The controller of an autoclave learns that the door is shut from a plunger switch in the front plate, and the door needs something to press that plunger. The door is a stainless disc, 440 mm in diameter, but the plunger stands 237.5 mm from its centre, and with the door shut its tip must be held 2 mm to the chamber side of the plane of the disc's outer face. Contact is through a bought rest button with a head 10 mm wide and 2 mm high on a shank of 5.04 × 3 mm; the plunger pushes back with less than 36 N, the disc reaches 134 °C, ribs of the door's cover pass 15 mm in front of its outer face, and 400 doors are built a year.

The plunger misses the disc's edge by 17.5 mm, so the door needs a small arm. A flat plate on the disc's outer face is enough: its inner side lies in the plane of that face, and the button's 2 mm head then puts the contact exactly where it should be. No bend is needed, and the cover's ribs stay 12 mm away.

I laser cut it from 3 mm 304, which welds well to the stainless disc and is pickled with it. The thickness matches the button's shank, whose hole is reamed to 5 mm for a press fit.

The plate overlaps the disc by 24.5 mm for the weld. It tapers from 52 mm at its inner end to a rounded tip, as the bending does. At the disc's edge it is still 37 mm wide, and 36 N gives 36 × 17.5 / (37 × 3² / 6) = 11 MPa, so the switching point will not drift.

The model, in FreeCAD:

```python
"""Striker. Origin on the plunger's axis, in the plane of the disc's outer face; +X points away from the disc's centre, +Z away from the chamber."""

import FreeCAD as App
import Part
from FreeCAD import Vector

STRIKER_T = 3
BUTTON_D = 5

outline = Part.Face(Part.makePolygon([
    Vector(-42, -26, 0),
    Vector(12, -10, 0),
    Vector(12, 10, 0),
    Vector(-42, 26, 0),
    Vector(-42, -26, 0),
]))
p = outline.extrude(Vector(0, 0, STRIKER_T))

# Round the upright edges: 3 at the wide end, 9 at the narrow end
wide = [e for e in p.Edges
        if abs(e.CenterOfMass.z - STRIKER_T / 2) < 1e-6 and e.CenterOfMass.x < 0]
p = p.makeFillet(3, wide)
narrow = [e for e in p.Edges
          if abs(e.CenterOfMass.z - STRIKER_T / 2) < 1e-6 and e.CenterOfMass.x > 0]
p = p.makeFillet(9, narrow)

p = p.cut(Part.makeCylinder(BUTTON_D / 2, STRIKER_T + 2, Vector(0, 0, -1)))

result = p
Part.show(result)
```
